The thrust bearings of a small vertical ball screw must be held down in their housing. Origin: the screw's axis, on the bearings' upper face.
- The outer rings are 17 mm in diameter outside and 12 mm inside, and stand 0.5 mm proud of the housing. Only they may be touched.
- A lock nut, 11.6 mm across its corners, turns with the screw just above the bearings.
- The housing has M3 threads at x = ±14 mm.
- Walls stand at x = ±21.5 mm. A 19 mm coupling turns 9.5 mm above the bearings.
- Upward thrust on the rings: 500 N at peak.
- 120 a year.

A flat plate across the rings is enough. A 14 mm hole clears the turning nut by 1.2 mm all round and still covers the rings from 14 to 17 mm diameter. The plate is 38 x 24 mm with two 3.4 mm screw holes, which leaves 2.5 mm to the walls.

The weakest section runs through the hole, where two strips of 5 mm remain. At 500 N the moment there is 250 x (14 - 4.9) = 2,270 N mm. With 3 mm thickness the section modulus is 15 mm³, so the stress is about 151 MPa. Stainless 304 yields above 200 MPa.

Because the rings stand proud, the plate never reaches the housing and all the screw force goes into the bearings. The screws must therefore be tightened evenly and lightly: to 0.15 N m, with thread locker. At 0.2 x 3 mm x force, that is about 250 N each, just enough to keep the rings seated at 500 N, and it loads the plate to the same 151 MPa. From about 330 N each, or 0.2 N m, the plate could yield; the 1.2 N m usual for an M3 would bend it.

The outline and holes are laser-cut from sheet, with no machining and no coating to flake into the bearings.

The part in CadQuery (millimetres):

```python
"""Retainer."""

import cadquery as cq

CLEAR = {3: 3.4, 4: 4.5, 5: 5.5, 6: 6.6, 8: 9}
RETAINER = 3
RETAINER_SCREWS = [(-14, 0), (14, 0)]

result = (
    cq.Workplane("XY")
    .rect(2 * 19, 2 * 12)
    .extrude(RETAINER)
    .edges("|Z")
    .fillet(4)
    .faces(">Z")
    .workplane(origin=(0, 0, RETAINER))
    .hole(14)
    .faces(">Z")
    .workplane(origin=(0, 0, RETAINER))
    .pushPoints(RETAINER_SCREWS)
    .hole(CLEAR[3])
)
```
